An encoder on the back of a servo motor needs a cover that keeps out oil mist and dust to IP65 and carries the signal connector.

Zero is the rear face of the motor's end shield. A spigot 73.96 across stands 6 mm behind it, with an O-ring, and M4 threads lie on a 92 circle at 45 degrees. The encoder is 46.5 across and reaches back to 30. Behind it a 4 mm cable loops as far as 42.5.

The connector has a 41 mm square plate with M3 screws on a 32 square. Its gasket's seat is 54 above the axis, centred 27.5 back. Its 22 mm insert and solder cups reach 8 mm below the plate.

The cover must come off for service with hand tools. It may reach 70 back and must stay within the motor's 130 mm square. It carries no load beyond the plug and its cable. We need 20,000 a year.

A round cup with a flat pad on one side suits a die casting in A380: the core forms the room, and one slide forms the opening under the connector.

The cup is 48 long with a 3 mm end wall, so 45 mm inside clears the cable's loop. Its 74 mm bore runs over the spigot and squeezes the O-ring. Four ears on a 4 mm foot take the M4 screws.

The pad is 43 wide at the foot and, after draft, 41.3 at the far end, enough for the 41 mm plate. The well under it is a cross, 35 mm over its arms, which leaves metal in the corners for the M3 threads. Their holes are 8.5 deep and blind. A 7 mm pocket from the seat thins the pad and stops 3 mm short of the well, so the two stay apart.

Two notches in the seat, 8 wide and 1.5 high, let a screwdriver lift the cover off its O-ring. The barrel is fluted lengthwise.

CAD program (CadQuery, mm):

```python
"""Encoder cover."""

from math import cos, radians, sin, sqrt, tan
import cadquery as cq

COVER_AT = 146
END_AT = 194
STOCK = 0.5  # on the machined faces of the die castings
DRAFT = 1.5
CORE_DRAFT = 3
CAST_R = 1.5
LEAD_IN = 0.6
SPIGOT_L = 6
CLEAR = {3: 3.4, 4: 4.5, 5: 5.5}
PRY_W, PRY_H, PRY_DEEP = 8, 1.5, 3  # two notches in the seat, to lever the cover off the spigot's O-ring
COVER_REGISTER = 74
COVER_CIRCLE = 92
COVER_L, COVER_D, COVER_DRAFT = END_AT - COVER_AT, 80, 1
COVER_WALL = 3
COVER_FOOT_D, COVER_FOOT_T, COVER_EAR_D = 86, 4, 11
FLUTE_D, FLUTE_SUNK, FLUTE_STEP = 2.4, 1, 15
PAD_W, PAD_H = 43, 54
WELL_W, WELL_NOTCH, PAD_POCKET = 35, 12.5, 7
ENCODER_PLUG_AT = 173.5
SOCKET_DRILL = 8.5
SOCKET_SCREWS = 32


def turn(point, angle):
    """A point turned about the origin; a corner radius goes with it."""
    x, y, a = point[0], point[1], radians(angle)
    return (x * cos(a) - y * sin(a), x * sin(a) + y * cos(a), *point[2:])


def four(*points):
    return [turn(p, 90 * k) for k in range(4) for p in points]


def lean(height, angle):
    return height * tan(radians(angle))


def outline(corners):
    """A closed outline through (x, y, corner radius)."""
    points = [c[:2] for c in corners]
    sketch = cq.Sketch().polygon([*points, points[0]])
    for x, y, radius in corners:
        sketch = sketch.reset().vertices(cq.NearestToPointSelector((x, y, 0))).fillet(radius)
    return sketch.reset()


def round_piece(points):
    """A round piece from half of its section, as (radius, z)."""
    return cq.Workplane("XZ").polyline(points).close().revolve(360, (0, 0, 0), (0, 1, 0))


def drilled(d, depth, plane, side):
    """Four blind holes into a face, each with its drill point."""
    hole = round_piece([(0, 0), (d / 2, 0), (d / 2, depth), (0, depth + 0.18 * d)]).val()
    return cq.Workplane(plane).rarray(side, side, 2, 2).eachpoint(lambda loc: hole.moved(loc), True)


def pry_notches(rim):
    """The steel that casts two opposite notches into the rim of a seat."""
    notch = cq.Sketch().rect(2 * PRY_DEEP, PRY_W).vertices().fillet(1).reset()
    return (
        cq.Workplane(cq.Plane((0, 0, PRY_H), (1, 0, 0), (0, 0, -1)))
        .pushPoints([(rim, 0), (-rim, 0)])
        .placeSketch(notch)
        .extrude(STOCK + PRY_H, taper=-CORE_DRAFT)
    )


# The face of the pad, looking into the cover
COVER_PAD = cq.Plane(origin=(0, PAD_H, ENCODER_PLUG_AT - COVER_AT), xDir=(0, 0, 1), normal=(0, -1, 0))
COVER_BORE = [(COVER_REGISTER / 2 + LEAD_IN, 0), (COVER_REGISTER / 2, 2 * LEAD_IN), (COVER_REGISTER / 2, SPIGOT_L + 0.5), (COVER_REGISTER / 2 - 1.5, SPIGOT_L + 2)]


def cover_room():
    """What the core forms: the room for the encoder, and a pocket that thins the pad."""
    mouth, top = COVER_REGISTER / 2 - STOCK, COVER_L - COVER_WALL
    room = (
        round_piece([(0, -STOCK), (mouth, -STOCK), (mouth - lean(top, DRAFT), top), (0, top)])
        .faces(">Z").edges().fillet(CAST_R)
    )
    w, high, low, r = PAD_W / 2 - COVER_WALL, PAD_H - COVER_WALL, COVER_D / 2 - 4, 2
    corners = [(w, high, r), (-w, high, r), (-w, low, r), (0, low + 7, COVER_D / 2 - 10), (w, low, r)]
    pocket = (
        cq.Workplane("XY", origin=(0, 0, -STOCK))
        .placeSketch(outline(corners))
        .extrude(PAD_POCKET + STOCK, taper=CORE_DRAFT)
        .faces(">Z").edges().fillet(1)
    )
    return room.union(pocket)


def cover_well():
    """What the slide forms: the well under the receptacle, clear of its four screws."""
    w, n = WELL_W / 2, WELL_NOTCH
    return (
        cq.Workplane(COVER_PAD)
        .workplane(offset=-STOCK)
        .placeSketch(outline(four((w, n, 2), (n, n, 2.5), (n, w, 2))))
        .extrude(PAD_H / 2, taper=2)
    )


def cover_barrel():
    """The drafted barrel with its pad, the corners between them rounded."""
    r, w, high = COVER_D / 2, PAD_W / 2, PAD_H + STOCK + 1
    y = sqrt((r + CAST_R) ** 2 - (w + CAST_R) ** 2)
    k = r / (r + CAST_R)
    x_round, y_round = k * (w + CAST_R), k * y
    return (
        cq.Workplane("XY", origin=(0, 0, -STOCK))
        .moveTo(w, y)
        .lineTo(w, high)
        .lineTo(-w, high)
        .lineTo(-w, y)
        .tangentArcPoint((-x_round, y_round), relative=False)
        .threePointArc((0, -r), (x_round, y_round))
        .tangentArcPoint((w, y), relative=False)
        .close()
        .extrude(COVER_L + STOCK, taper=COVER_DRAFT)
    )


def cover_foot():
    """The round foot with four ears, blended into its rim."""
    r, ear, blend, reach = COVER_FOOT_D / 2, COVER_EAR_D / 2, 2 * CAST_R, COVER_CIRCLE / 2
    x = sqrt((r + blend) ** 2 - (ear + blend) ** 2)
    k = r / (r + blend)
    x_rim, y_rim = k * x, k * (ear + blend)
    # One ear, and the rim up to the next
    points = [(reach, -ear), (reach, ear), (x, ear), (x_rim, y_rim), turn((x_rim, -y_rim), 90), turn((x, -ear), 90)]
    foot = cq.Workplane("XY", origin=(0, 0, -STOCK)).moveTo(*turn((x, -ear), 45))
    for angle in (45, 135, 225, 315):
        start, end, back, rim, next_rim, next_ear = [turn(p, angle) for p in points]
        foot = (
            foot.lineTo(*start)
            .tangentArcPoint(end, relative=False)
            .lineTo(*back)
            .tangentArcPoint(rim, relative=False)
            .tangentArcPoint(next_rim, relative=False)
            .tangentArcPoint(next_ear, relative=False)
        )
    return foot.close().extrude(COVER_FOOT_T + STOCK, taper=CORE_DRAFT)


def cover_casting():
    flutes = [a for k in range(round(360 / FLUTE_STEP)) if abs((a := FLUTE_STEP * (k + 0.5)) - 90) > 35]
    casting = cover_barrel().cut(
        cq.Workplane(COVER_PAD).workplane(offset=-STOCK).rect(2 * COVER_D, 2 * COVER_D).extrude(-10)
    )
    # Lengthwise flutes, parallel to the drafted barrel
    length = COVER_L + 1
    for angle in flutes:
        foot = turn((COVER_D / 2 + FLUTE_D / 2 - FLUTE_SUNK, 0), angle)
        along = (*turn((-lean(1, COVER_DRAFT), 0), angle), 1)
        flute = cq.Solid.makeCone(
            FLUTE_D / 2, FLUTE_D / 2 + lean(length, 0.5), length, cq.Vector(*foot, 0), cq.Vector(*along)
        )
        casting = casting.cut(cq.Workplane(obj=flute))
    return (
        casting.union(cover_foot())
        .cut(cover_room())
        .cut(cover_well())
        .cut(pry_notches(COVER_FOOT_D / 2))
    )


# The seat and the pad are machined to size
machined = cq.Workplane("XY").box(4 * COVER_D, 2 * PAD_H, 2 * COVER_L, centered=(True, True, False))
screws = (
    cq.Workplane("XY")
    .polarArray(COVER_CIRCLE / 2, 45, 360, 4)
    .circle(CLEAR[4] / 2)
    .extrude(COVER_FOOT_T)
)

cover = (
    cover_casting()
    .intersect(machined)
    .cut(round_piece([(0, 0), *COVER_BORE, (0, COVER_BORE[-1][1])]))
    .cut(screws)
    .cut(drilled(3, SOCKET_DRILL, COVER_PAD, SOCKET_SCREWS))
)

result = cover
```
